A tiny motor drives a servo's gear train through this pinion. Heights are in mm above the motor's nose, which does not turn.
- Shaft: Ø1, with a flat 0.35 from its axis, standing 1.8 above the nose. Its length varies a little.
- Driven wheel: 47 teeth, module 0.2, 20° pressure angle, tip Ø9.62, between heights 0.4 and 1.2, at 5.6 centres. Its tooth thickness will be matched to the pinion. Ratio about 5.2 : 1.
- Another gear passes above, at height 3.1.
- Torque 0.88 mN m stalled at 4.8 V, 1.1 at 6 V; 17,300 rpm, both directions.
- Air ranges from dry to damp, and the mesh must not bind. Light grease.
- It must stay on the shaft without glue or a fastener.
- Quantity: 200,000 a year.

The ratio and the 47-tooth wheel call for nine teeth. A profile shift of +0.6 avoids undercut, which would start below about +0.47 at this count. The tip diameter is 2.4 mm.

The pinion is moulded in PA6, which is tough enough to stretch over the shaft. The bore is 0.96 mm on a 1.0 mm shaft, and its flat is tight too. Only 0.24 mm of wall remains under the tooth roots. Tip clearance is 0.07 mm, and the wheel's teeth must be thin enough to leave 0.06 mm of backlash between the flanks, so the mesh stays open when the plastic swells.

The bore is 1.85 mm deep. With the pinion set 0.25 mm above the nose, the shaft fills 1.55 mm of it. The shaft never bottoms, so a feeler on the nose sets the height, not the shaft's length.

The upper end is closed, 0.7 mm thick, which gives the mould a central place for its gate. The total height of 2.55 mm clears the gear above.

The part in CadQuery (millimetres):

```python
"""Motor pinion. The bore is deeper than the longest shaft, so that a gauge sets the pinion's height. Origin: the middle of its underside."""

from math import acos, cos, pi, radians, sin, sqrt, tan
import cadquery as cq

LEAD_IN, SMALL_CHAMFER = 0.3, 0.2
PRESSURE_ANGLE = 20


class STAGE_1:
    module = 0.2
    pinion = 9
    centres = 5.6
    shift = 0.6
    pinion_d = 2.4
    wheel_d = 9.62
    clearance = 0.35  # in modules; with room for its two PA6 gears to swell in damp air


BORE_CHAMFER = 0.1
PINION_PRESS = 0.04
PINION_H = 2.55
PINION_BORE_L = 1.85
MOTOR_SHAFT_D = 1
MOTOR_FLAT = 0.35


def lead_in(d, z, way, size=LEAD_IN):
    """The cone that chamfers a hole of diameter d at its mouth z; way is +1 if the hole runs up from there."""
    return cq.Workplane(obj=cq.Solid.makeCone(d / 2 + size, d / 2, size, cq.Vector(0, 0, z), cq.Vector(0, 0, way)))


def involute(angle):
    return tan(angle) - angle


def base_radius(stage, teeth):
    return stage.module * teeth / 2 * cos(radians(PRESSURE_ANGLE))


def root_radius(stage, mate_d):
    return stage.centres - mate_d / 2 - stage.clearance * stage.module


def pinion_spread(stage):
    """Half the angle that a pinion's tooth covers on its base circle."""
    angle = radians(PRESSURE_ANGLE)
    return (pi / 2 + 2 * stage.shift * tan(angle)) / stage.pinion + involute(angle)


def gear_outline(teeth, base_r, spread, tip_r, root_r):
    """Involute teeth; each root is one arc, tangent to both flanks. One tooth points along +X."""
    step = 2 * pi / teeth

    def roll(r):
        return acos(min(base_r / r, 1))

    def half(r):
        return spread - involute(roll(r))

    def bottom(r):
        """How deep the arc reaches that leaves the flanks at radius r."""
        gap = step / 2 - half(r)
        return r * (cos(gap) - sin(gap) * tan(pi / 4 - (gap + roll(r)) / 2))

    def at(r, a):
        return (r * cos(a), r * sin(a))

    foot_r, above = root_r, tip_r
    while above - foot_r > 1e-7:
        middle = (foot_r + above) / 2
        foot_r, above = (middle, above) if bottom(middle) < root_r else (foot_r, middle)
    flank = [foot_r + (tip_r - foot_r) * (k / 6) ** 1.5 for k in range(7)]
    gear = cq.Workplane("XY").moveTo(*at(foot_r, -half(foot_r)))
    for k in range(teeth):
        a = k * step
        gear = (
            gear.spline([at(r, a - half(r)) for r in flank[1:]], includeCurrent=True)
            .threePointArc(at(tip_r, a), at(tip_r, a + half(tip_r)))
            .spline([at(r, a + half(r)) for r in flank[-2::-1]], includeCurrent=True)
            .threePointArc(at(root_r, a + step / 2), at(foot_r, a + step - half(foot_r)))
        )
    return gear.close()


def pinion_outline(stage):
    return gear_outline(stage.pinion, base_radius(stage, stage.pinion), pinion_spread(stage), stage.pinion_d / 2, root_radius(stage, stage.wheel_d))


def end_chamfer(r, z, size):
    """The ring that chamfers the top end, at z, of teeth that reach radius r."""
    return (
        cq.Workplane("XZ")
        .polyline([(r - 2 * size, z + size), (r + size, z - 2 * size), (r + size, z + size)])
        .close()
        .revolve(360, (0, 0, 0), (0, 1, 0))
    )


def key_outline(d, flat):
    """A shaft's end, or the hole for it, with a flat at that distance from the axis."""
    y = sqrt((d / 2) ** 2 - flat**2)
    return cq.Workplane("XY").moveTo(flat, -y).lineTo(flat, y).threePointArc((-d / 2, 0), (flat, -y)).close()


bore = MOTOR_SHAFT_D - PINION_PRESS
result = (
    pinion_outline(STAGE_1)
    .extrude(PINION_H)
    .cut(end_chamfer(STAGE_1.pinion_d / 2, PINION_H, SMALL_CHAMFER))
    .cut(key_outline(bore, MOTOR_FLAT - PINION_PRESS / 2).extrude(PINION_BORE_L))
    .cut(lead_in(bore, 0, 1, BORE_CHAMFER))
)
```
